- Passes the push of an eccentric cam to the ram of a hand-operated notcher, while turning slowly.
- Cam track: 70 mm in diameter, 38 mm wide, hardened iron.
- The centres of cam drum and roller pin are 58 mm apart.
- The roller turns on a 20 mm pin with two bought lined bushes, each 23 mm outside and 15 mm long, pressed in. Oil arrives at the middle of the pin.
- Free width between the neighbouring links: 38.2 mm.
- Force: 16 kN in a normal cut, 39 kN at worst.
- 1,000 a year.

The centre distance leaves a radius of 58 - 35 = 23 mm, so the roller is 46 mm in diameter. It is 38 mm wide, to use the whole track.

Line contact sets the material. Over the 36 mm between its chamfers, 16 kN presses cam and roller together with about 1,000 MPa, and 39 kN with about 1,600 MPa, by √(F'E*/πR). That calls for 100Cr6 hardened through to 60 HRC.

Outside and bore are turned in one chucking, so they run true to each other, and are ground after hardening. The 23 mm bore goes straight through. With the bushes 0.6 mm inside each face, 6.8 mm stays free between them as an oil space. A 0.6 mm lead-in at each end starts the bushes straight, and 1 mm chamfers keep the hard rims from chipping.

CAD program (CadQuery, mm):

```python
"""Roller."""

import cadquery as cq

BUSH_D = 23
LEAD_IN = 0.6
CAM_W = 38
ROLLER_D = 46

roller = cq.Workplane("XY").cylinder(CAM_W, ROLLER_D / 2).edges("%CIRCLE").chamfer(1)

# A bore along Z with a lead-in at each end.
roller = (
    roller.faces(">Z")
    .workplane()
    .hole(BUSH_D)
    .edges("%CIRCLE")
    .edges(cq.selectors.RadiusNthSelector(0))
    .chamfer(LEAD_IN)
)

result = roller
```
